Under a robot's brush head, cords and rug fringes must stay out of the rollers. Users take this piece off by hand to clean them. x is from the centreline, y rearward from the front roller's axis, z from the floor.

- Two 35 mm rollers, y 0 and 35.5, sweep the floor from x -71 to 61. Their bristles leave gaps 5 mm wide at x -30 and 20; the cores stay above z 10.
- The hood's underside is at z 13, from x -80 to 70 and y -20.8 to 58.3. Its walls are 2.2 mm thick.
- Its rear wall has windows 12 mm wide at x -30 and 20, z 24 to 32, which a finger can reach from behind.
- Its front wall has notches through it at both ends, 8 mm long, z 18.2 to 21.
- The roller bearings' caps stand on this piece at z 6.1, out to x -82.
- It meets 5 mm rug edges from both directions and must lift the floating head over them.
- 50,000 a year.

A rug edge decides the side view. The guard is a sled, 2 mm thick and 4 mm above the floor, with ramps of about 31 degrees in front and 28 behind. They rise to the hood's edge, so a 5 mm edge lifts the head instead of stopping it.

Two cross bars, 2.4 mm wide, run in the bristles' gaps. They part the opening into lengths of 40, 48 and 40 mm and hold cords down.

No tool may be needed, so two latches snap into the rear windows, where a finger presses them in. Each tongue is 1.7 mm thick and bends by 0.7 mm over 11 mm, a strain of 1.5 x 1.7 x 0.7 / 11² = 1.5 %. ABS stands that for occasional cleaning. In front, two detents ramped both ways click into the notches and pull out again. Their tongues bend by 0.5 mm over only 6 mm. At 1.3 mm thick that would be a strain of 1.5 x 1.3 x 0.5 / 6² = 2.7 %, too much for ABS that bends at every cleaning. So they are 0.7 mm thick, which brings the strain down to 1.5 x 0.7 x 0.5 / 6² = 1.5 %.

It is injection moulded; the parting follows the sled, and slides form the barbs.

The model, in OpenSCAD:

```openscad
// Guard.

$fn = 96;

DRAFT = 0.6;
THIN = 2;
HEAD_X = [-80, 70];
HEAD_Y = [-20.8, 58.3];
HEAD_UNDER = 13;
HOOD_WALL = 2.2;
GUARD_BARS = [-30, 20];
ROLLER_X = [-71, 61];
GUARD_UNDER = 4;
GUARD_TOP = 6;
GUARD_FLAT = [-7.7, 43.2];
GUARD_LATCH_W = 10;
GUARD_LATCH_Z = [24, 32];
GUARD_BARB = 0.7;
DETENTS = [HEAD_X[0] + 4.5, HEAD_X[1] - 4.5];
DETENT_W = 6;
DETENT_Z = [18.2, 21];
BARB = 0.5;

GUARD_EDGE = HEAD_UNDER - 1.4;
LATCH_FACE = HEAD_Y[1] - HOOD_WALL - 0.4;
DETENT_FACE = HEAD_Y[0] + HOOD_WALL + 0.6;

module rect(x0, x1, y0, y1, r) {
    offset(r = r) offset(delta = -r)
        translate([x0, y0]) square([x1 - x0, y1 - y0]);
}

// An upright tongue centred on at, that narrows by the draft toward z1.
module tongue(w, h, at, z0, z1) {
    inset = 2 * (z1 - z0) * tan(DRAFT);
    translate([at[0], at[1], z0])
        linear_extrude(height = z1 - z0, scale = [(w - inset) / w, (h - inset) / h])
            square([w, h], center = true);
}

// A profile of [y, z] points, from x0 to x1.
module along_x(points, x0, x1) {
    translate([x0, 0, 0]) rotate([90, 0, 90])
        linear_extrude(height = x1 - x0) polygon(points);
}

// The guard's upper face, from front to rear.
function guard_top() = [
    [HEAD_Y[0], HEAD_UNDER],
    [HEAD_Y[0] + 2.6, HEAD_UNDER],
    [GUARD_FLAT[0], GUARD_TOP],
    [GUARD_FLAT[1], GUARD_TOP],
    [HEAD_Y[1] - 2.7, HEAD_UNDER],
    [HEAD_Y[1] - 0.1, HEAD_UNDER]
];

function bar_ends(gap) = concat(
    [ROLLER_X[0]],
    [for (x = GUARD_BARS) for (s = [-1, 1]) x + s * gap],
    [ROLLER_X[1]]
);

module frame() {
    ends = bar_ends(1.8);
    difference() {
        along_x(concat(guard_top(), [
            [HEAD_Y[1] - 0.1, GUARD_EDGE],
            [GUARD_FLAT[1] + 0.6, GUARD_UNDER],
            [GUARD_FLAT[0] - 0.6, GUARD_UNDER],
            [HEAD_Y[0], GUARD_EDGE]
        ]), HEAD_X[0] - THIN, HEAD_X[1]);
        for (i = [0 : 2 : len(ends) - 1])
            linear_extrude(height = HEAD_UNDER)
                rect(ends[i] - 0.6, ends[i + 1] + 0.6, HEAD_Y[0] + 3.4, HEAD_Y[1] - 5.5, 1);
    }
}

// Thumb latches: a finger presses each in through its window, from behind
module latch(x) {
    z0 = GUARD_LATCH_Z[0];
    z1 = GUARD_LATCH_Z[1];
    face = LATCH_FACE;
    tip = HEAD_Y[1] - HOOD_WALL - 0.15 + GUARD_BARB;
    tongue(GUARD_LATCH_W + 2, 1.7, [x, face - 0.85], GUARD_EDGE - 0.2, z1 + 1);
    along_x([[face - 0.6, z0 + 0.15], [tip, z0 + 0.15], [tip, z0 + 1.4], [face - 0.6, z1]],
        x - GUARD_LATCH_W / 2, x + GUARD_LATCH_W / 2);
}

// Detents, ramped both ways, on tongues thin enough to bend at every cleaning
module detent(x) {
    z0 = DETENT_Z[0];
    z1 = DETENT_Z[1];
    face = DETENT_FACE;
    tip = face - 0.45 - BARB;
    tongue(DETENT_W + 1, 0.7, [x, face + 0.35], GUARD_EDGE - 0.2, z1 + 0.5);
    along_x([[face + 0.4, z0 - 0.7], [tip, z0 + 0.65], [tip, z0 + 1.1], [face + 0.4, z1 + 0.2]],
        x - DETENT_W / 2, x + DETENT_W / 2);
}

module guard() {
    union() {
        frame();
        for (x = GUARD_BARS) latch(x);
        for (x = DETENTS) detent(x);
    }
}

guard();
```
